- Front end of a servo motor: bolts it to the machine and carries the main bearing. 30,000 a year.
- Datum: mounting face and shaft axis, z to the rear.
- Machine: 110 H7 bore; four M8 cap screws on a 145 circle at 45°, heads (13 across) behind the flange. Outline 130 square, corners within a 165 circle.
- Bearing 62 × 16, z = 11 to 27.
- Seal cover: disc 89 across, back at z = 5.25, which must not touch; spigot in the bearing's 62 seat, ahead of the bearing; four M4 × 10 screws on a 76 circle at 45°.
- Frame: end at z = 15, bore 121, M5 threads on a 137 circle at 30° and every 90°; 5 mm dowel at 240°. Joint sealed by an O-ring of 1.5 cord.
- Coil heads start at z = 21.5 outside radius 40.9; the rotor starts at z = 31.
- Bearing load 1,770 N radial, 490 N axial, and 5 kN of clamping from the cover. Coolant spray outside.

Plate, pilot, bearing boss and spigot share one axis and many pockets, so at 30,000 a year I die-cast them in A380 and turn only the fits.

The bearing presses on its seat with 1,770 / (62 × 16) = 1.8 MPa. The boss round it is about 4 mm thick, tied to the rim by eight ribs. A 3 mm shoulder behind the bearing takes clamping and thrust together: 5,490 / (π × 62 × 3) = 9 MPa in shear.

The cover's seat lies at z = 5.5, which leaves it 0.25 clear. The M5 screws enter from the front in edge notches 7 deep, so their 5 mm heads stay 2 below the mounting face. Pockets from the back leave about 4 mm of plate, with a 14 mm pad round each mounting hole for the M8 head. The spigot is 0.03 under the frame's bore and has a groove whose floor lies 1.15 from that bore, which squeezes the cord by 0.35. The mounting face's outer edges are broken 0.4 for the hands.

CAD program (build123d, mm):

```python
"""Front flange."""

import functools
import math
from build123d import *

SQUARE = 130
HALF = SQUARE / 2
FLANGE_T = 12
FRAME_Z = 15
STOCK = 0.6  # on die-cast faces that are machined
LEAD_IN, BLEND = 0.5, 0.8
EDGE_BREAK = 0.4  # round the mounting face, where a hand takes the motor, and at the mouths of its bolt holes
CLEARANCE = {2.5: 2.7, 3: 3.4, 4: 4.5, 5: 5.5}
PITCH = {2.5: 0.45, 3: 0.5, 4: 0.7, 5: 0.8}
CORNER_CIRCLE, CORNER_R = 165, 4
PILOT_D, PILOT_H = 109.98, 3  # 110 h7
BOLT_CIRCLE, BOLT_HOLE = 145, 9
TIE_CIRCLE = 137  # the M5 screws and the dowel that join flange and frame
FRONT_TIE_ANGLE, FRONT_DOWEL_ANGLE = 30, 240
NOTCH_W, NOTCH_DEPTH = 13, 7
DOWEL_D = 5
DOWEL_IN = 6
DOWEL_FIT = 0.02
FLANGE_WALL, FLANGE_WEB_Z, FLANGE_STEP_R, FLANGE_DIP_Z = 4, 9, 48.3, 2
FLANGE_RIM, BOLT_BOSS_D, TIE_BOSS_D, NOTCH_WALL, POCKET_START = 2.1, 14, 9.2, 2.4, 12
FLANGE_RIB_Z, FLANGE_BOSS_Z, BOSS_END_Z = 16, 18, 30
FRONT_BOSS_D, FRONT_LIP_D = 69, 54
SCREW_BOSS_D = {3: 7, 4: 9}
LOBE_W, LOBE_R, RELIEF_R = 85, 2.5, 12
FRONT_BORE = 121
SPIGOT_L, SPIGOT_PLAY, ROOM_R = 6, 0.03, 57.8
GROOVE_W = 2
GROOVE_DEPTH = 1.15
GROOVE_AT = 2
COVER_BORE = 90
COVER_SEAT_Z = 5.5
COVER_CIRCLE = 76
COVER_TAP = 8.5
FRONT_BEARING, FRONT_BEARING_Z = (30, 62, 16), 11  # 6206
SEAT_FIT = 0.01
POWER_X = -13.5
FOOT_W = 58
LAND_W = 11
LAND_H = 2.3
PEDESTAL_Y = HALF + LAND_H


def polar(r, angle):
    return r * math.cos(math.radians(angle)), r * math.sin(math.radians(angle))


def turned_by(point, angle):
    c, s = polar(1, angle)
    return point[0] * c - point[1] * s, point[0] * s + point[1] * c


def slope(length, angle):
    return length * math.tan(math.radians(angle))


def circle_pattern(r, count, angle):
    return [polar(r, angle + 360 * k / count) for k in range(count)]


def outline(points):
    """A face through corners (x, y), or (x, y, radius) where the corner is rounded."""
    with BuildSketch() as flat:
        turning = sum(a[0] * b[1] - a[1] * b[0] for a, b in zip(points, [*points[1:], points[0]]))
        Polygon(*[p[:2] for p in (points if turning > 0 else points[::-1])], align=None)
        for radius in sorted({p[2] for p in points if len(p) > 2}):
            spots = [p for p in points if p[2:] == (radius,)]
            fillet([v for v in flat.vertices() if any(math.dist((v.X, v.Y), p[:2]) < 1e-6 for p in spots)], radius)
    return flat.sketch


def section(points):
    """Half a section through the axis, from corners (radius, z)."""
    return Plane.XZ * outline(points)


def rearward(z):
    return Plane.XY.offset(z)


def forward(z):
    return Plane((0, 0, z), x_dir=(1, 0, 0), z_dir=(0, 0, -1))


def drafted(plane, sketch, height, angle, edge=0):
    """A wall, rib or pocket that narrows away from its plane, with its far edges rounded."""
    with BuildPart() as lump:
        extrude(sketch, height, dir=(0, 0, 1))
        draft(lump.faces().filter_by(Plane.XY, reverse=True), Plane.XY, angle)
        if edge:
            fillet(lump.faces().sort_by(Axis.Z)[-1].edges(), edge)
    return plane.location * lump.part


def core(sketch, mouth, floor, angle):
    """A pocket that narrows toward the front, from z = mouth to z = floor."""
    return drafted(forward(mouth), mirror(sketch, Plane.XZ, mode=Mode.PRIVATE), mouth - floor, angle, 0.55)


def boss(plane, d, height, angle, edge=0):
    """A round boss or core pin that narrows away from its plane."""
    top = (d / 2 - slope(height, angle), height)
    with BuildPart() as lump:
        revolve(section([(0, 0), (d / 2, 0), (*top, edge) if edge else top, (0, height)]), Axis.Z)
    return plane.location * lump.part


def disc(d, at=(0, 0)):
    with BuildSketch() as flat:
        with Locations(at):
            Circle(d / 2)
    return flat.sketch


def slab(w, h, r, at=(0, 0)):
    with BuildSketch() as flat:
        with Locations(at):
            RectangleRounded(w, h, r)
    return flat.sketch


def notch(width, length):
    """A U, round about the origin and open toward +x."""
    with BuildSketch() as flat:
        with Locations((length / 2, 0)):
            SlotCenterToCenter(length, width)
    return flat.sketch


def arc_slot(r, width, start, arc):
    with BuildSketch() as flat:
        with BuildLine() as middle:
            CenterArc((0, 0), r, start, arc)
        SlotArc(middle.wire(), width)
    return flat.sketch


def drill_depth(d, tap):
    return tap + 3 * PITCH[d]


@functools.cache
def drilled_hole(d, depth):
    """Along +z, with its 118 degree point."""
    with BuildPart() as hole:
        revolve(section([(0, 0), (d / 2, 0), (d / 2, depth), (0, depth + slope(d / 2, 31))]), Axis.Z)
    return hole.part


@functools.cache
def tapped_hole(d, tap, drill=None):
    """A blind thread along +z, tap deep."""
    with BuildPart() as hole:
        add(drilled_hole(d - PITCH[d], drill or drill_depth(d, tap)))
        extrude(disc(d), tap)
    return hole.part


def dowel_seat(d, length):
    """Reamed for a pin that is pressed in by length."""
    return drilled_hole(d - DOWEL_FIT, length + 1)


def cross_corners(lands=False):
    """The body's section: a cross with round reliefs for the mounting bolts. lands: a raised seat on top, which the flange does not have."""
    quarter = [(HALF, LOBE_W / 2, LOBE_R), (LOBE_W / 2, LOBE_W / 2, RELIEF_R), (LOBE_W / 2, HALF, LOBE_R)]
    corners = [(*turned_by(p, 90 * k), p[2]) for k in range(4) for p in quarter]
    if lands:
        edge, inner, floor, top = POWER_X + FOOT_W / 2, FOOT_W / 2 - LAND_W - 1.5 * STOCK, HALF + 1.5 * STOCK, PEDESTAL_Y + 1.5 * STOCK
        corners[3:4] = [(edge + 1, HALF), (edge, top), *[(POWER_X + s * inner, y) for s, y in ((1, top), (1, floor), (-1, floor), (-1, top))], (-LOBE_W / 2, top, BLEND)]
    return corners


def flange_outline():
    with BuildSketch() as flat:
        Rectangle(SQUARE, SQUARE)
        Circle(CORNER_CIRCLE / 2, mode=Mode.INTERSECT)
        fillet(flat.vertices(), CORNER_R)
    return flat.sketch


def ring_groove(r, z):
    """An O-ring's groove from z on, in a spigot that enters a bore of radius r."""
    return [(r + 1, z), (r - GROOVE_DEPTH, z), (r - GROOVE_DEPTH, z + GROOVE_W), (r + 1, z + GROOVE_W)]


def end_face(part, z):
    """The largest flat face at a station."""
    return part.faces().filter_by(Plane.XY).filter_by_position(Axis.Z, z - 0.01, z + 0.01).sort_by(SortBy.AREA)[-1]


FRONT_TIES = circle_pattern(TIE_CIRCLE / 2, 4, FRONT_TIE_ANGLE)
BOLTS = circle_pattern(BOLT_CIRCLE / 2, 4, 45)
COVER_SCREWS = circle_pattern(COVER_CIRCLE / 2, 4, 45)
FRONT_DOWEL = polar(TIE_CIRCLE / 2, FRONT_DOWEL_ANGLE)
FRONT_SHOULDER_Z = FRONT_BEARING_Z + FRONT_BEARING[2]
FRONT_SPIGOT_R = (FRONT_BORE - SPIGOT_PLAY) / 2
FLANGE_SEAT_R = (FRONT_BEARING[1] - SEAT_FIT) / 2
SWING_R = CORNER_CIRCLE / 2 + 1
FLANGE_PILOT = [(PILOT_D / 2 - LEAD_IN, -PILOT_H), (PILOT_D / 2, LEAD_IN - PILOT_H), (PILOT_D / 2, 0)]
FLANGE_BORE = [(COVER_BORE / 2 + 0.3, -PILOT_H), (COVER_BORE / 2, 0.3 - PILOT_H), (COVER_BORE / 2, COVER_SEAT_Z),
               (FLANGE_SEAT_R + LEAD_IN, COVER_SEAT_Z), (FLANGE_SEAT_R, COVER_SEAT_Z + 1), (FLANGE_SEAT_R, FRONT_SHOULDER_Z),
               (FRONT_LIP_D / 2 - 1, FRONT_SHOULDER_Z)]
FLANGE_SPIGOT = [(FRONT_SPIGOT_R - LEAD_IN, FRAME_Z + SPIGOT_L), (FRONT_SPIGOT_R, FRAME_Z + SPIGOT_L - LEAD_IN), (FRONT_SPIGOT_R, FRAME_Z)]


def flange_pocket(corners, bosses=()):
    """What the spigot and the bosses leave of an outline in the first quarter."""
    with BuildSketch() as flat:
        add(outline(corners))
        Circle(FRONT_SPIGOT_R + 0.85, mode=Mode.SUBTRACT)
        for d, place in bosses:
            add(Pos(place) * Rot(0, 0, 90) * disc(d), mode=Mode.SUBTRACT)
        fillet(flat.vertices(), 1.2)
    return flat.sketch


@functools.cache
def flange_cores():
    """The pockets in the back of the plate, outside the spigot"""
    top, rim, (tie_x, tie_y), bolt = FRAME_Z + STOCK, HALF - FLANGE_RIM, FRONT_TIES[0], BOLTS[0][0]
    clear = NOTCH_W / 2 + NOTCH_WALL
    beside = flange_pocket([(bolt, POCKET_START), (rim, POCKET_START), (rim, tie_y - clear), (bolt, tie_y - clear)])
    corners = [(POCKET_START, tie_y - clear), (tie_x - clear, tie_y - clear), (tie_x - clear, bolt), (bolt - 3.5, bolt), (bolt - 3.5, rim), (POCKET_START, rim)]
    small = Pos(rim - 2.8, tie_y + clear + 1.8) * slab(5.6, 3.6, 1.5)
    behind = Pos(tie_x, tie_y) * arc_slot(TIE_BOSS_D / 2 + 1.2, 2.4, 115, 130)
    with BuildPart() as cores:
        for turn in range(0, 360, 90):
            dowel = [(TIE_BOSS_D, turned_by(FRONT_DOWEL, -turn))] if 0 < FRONT_DOWEL_ANGLE - turn < 90 else []
            for sketch in (beside, small, flange_pocket(corners, [(BOLT_BOSS_D, BOLTS[0]), *dowel])):
                add(core(Rot(0, 0, turn) * sketch, top, FLANGE_WALL, 2.8))
            add(core(Rot(0, 0, turn) * behind, top, NOTCH_DEPTH + 3.5, 4.2))
        with Locations(*FRONT_TIES, FRONT_DOWEL):
            add(boss(forward(top), DOWEL_D - 0.4, top - NOTCH_DEPTH, 3.3))
    return cores.part


def cover_screw_core():
    return boss(rearward(COVER_SEAT_Z - STOCK), 3.1, COVER_TAP - 1, 3.4)


@functools.cache
def flange_casting():
    """Parted at the back of the plate."""
    nose, rim, hub = -PILOT_H - STOCK, FRAME_Z + SPIGOT_L + STOCK, FRONT_BOSS_D / 2
    bore, lip = FRONT_BEARING[1] / 2, FRONT_LIP_D / 2
    with BuildPart() as casting:
        add(drafted(forward(FLANGE_T), flange_outline(), FLANGE_T + STOCK, 1.5))
        add(drafted(rearward(FLANGE_T), outline(cross_corners()), FRAME_Z + STOCK - FLANGE_T, 3))
        revolve(section([(0, nose), (PILOT_D / 2 + 0.5, nose), (PILOT_D / 2 + 0.7, -STOCK, 0.6), (FRONT_SPIGOT_R, -STOCK), (FRONT_SPIGOT_R + 0.7, FRAME_Z), (FRONT_SPIGOT_R + 0.4, rim), (0, rim)]), Axis.Z)
        # The dished back and the bearing boss
        revolve(section([(0, rim + 1), (ROOM_R, rim + 1), (ROOM_R - 0.75, FLANGE_WALL, 1), (PILOT_D / 2 - 0.5, FLANGE_WALL, 1), (PILOT_D / 2 - 3, FLANGE_DIP_Z, 1), (FLANGE_STEP_R + 0.5, FLANGE_DIP_Z, 1),
                         (FLANGE_STEP_R, FLANGE_WEB_Z, 1.5), (0, FLANGE_WEB_Z)]), Axis.Z, mode=Mode.SUBTRACT)
        revolve(section([(0, FLANGE_WALL), (hub + 3, FLANGE_WALL), (hub + 3, FLANGE_WEB_Z), (hub + 0.9, FLANGE_WEB_Z, 1.5), (hub, BOSS_END_Z, 1), (0, BOSS_END_Z)]), Axis.Z)
        with PolarLocations(0, 8, 22.5):
            add(drafted(rearward(FLANGE_DIP_Z - 1), slab(ROOM_R - hub + 4, 3.8, 1.5, ((ROOM_R + hub) / 2 - 0.5, 0)), FLANGE_RIB_Z - FLANGE_DIP_Z + 1, 3))
        with PolarLocations(COVER_CIRCLE / 2, 4, 45):
            add(drafted(rearward(FLANGE_WEB_Z - 1), slab(SCREW_BOSS_D[4] + 4, SCREW_BOSS_D[4], 4, (-2, 0)), FLANGE_BOSS_Z - FLANGE_WEB_Z + 1, 3, 1))
        add(flange_cores(), mode=Mode.SUBTRACT)
        # Cored for the cover and the bearing
        revolve(section([(0, nose), (COVER_BORE / 2 - 0.3, nose), (COVER_BORE / 2 - 0.8, COVER_SEAT_Z - STOCK, 0.8), (bore - 0.25, COVER_SEAT_Z - STOCK),
                         (bore - 1.05, FRONT_SHOULDER_Z - STOCK, 0.8), (lip, FRONT_SHOULDER_Z - STOCK), (lip - 0.3, BOSS_END_Z), (0, BOSS_END_Z)]), Axis.Z, mode=Mode.SUBTRACT)
        with Locations(COVER_SCREWS):
            add(cover_screw_core(), mode=Mode.SUBTRACT)
        with PolarLocations(0, 4):
            add(drafted(rearward(-STOCK), Pos(FRONT_TIES[0]) * notch(NOTCH_W, 10), NOTCH_DEPTH + STOCK, 4, 0.8), mode=Mode.SUBTRACT)
        with Locations(BOLTS):
            add(boss(rearward(-STOCK), BOLT_HOLE - 0.5, FLANGE_T + STOCK, 3), mode=Mode.SUBTRACT)
    return casting.part


with BuildPart() as flange:
    add(flange_casting())
    revolve(section([(0, -5), (SWING_R, -5), (SWING_R, 0), *FLANGE_PILOT[::-1], *FLANGE_BORE, (0, FRONT_SHOULDER_Z)]), Axis.Z, mode=Mode.SUBTRACT)
    revolve(section([(ROOM_R - 2, BOSS_END_Z), (ROOM_R - 2, FRAME_Z + SPIGOT_L), *FLANGE_SPIGOT, (SWING_R, FRAME_Z), (SWING_R, BOSS_END_Z)]), Axis.Z, mode=Mode.SUBTRACT)
    revolve(section(ring_groove(FRONT_BORE / 2, FRAME_Z + GROOVE_AT)), Axis.Z, mode=Mode.SUBTRACT)
    with BuildSketch():
        with Locations(BOLTS):
            Circle(BOLT_HOLE / 2)
        with Locations(FRONT_TIES):
            Circle(CLEARANCE[5] / 2)
    extrude(amount=FRAME_Z, mode=Mode.SUBTRACT)
    with Locations([(*p, COVER_SEAT_Z) for p in COVER_SCREWS]):
        add(tapped_hole(4, COVER_TAP), mode=Mode.SUBTRACT)
    add(Pos(FRONT_DOWEL) * forward(FRAME_Z).location * dowel_seat(DOWEL_D, DOWEL_IN), mode=Mode.SUBTRACT)
    face = end_face(flange.part, 0)
    mouths = face.edges().filter_by(GeomType.CIRCLE).filter_by(lambda edge: math.isclose(edge.radius, BOLT_HOLE / 2))
    chamfer([*face.outer_wire().edges(), *mouths], EDGE_BREAK)

result = flange.part
```
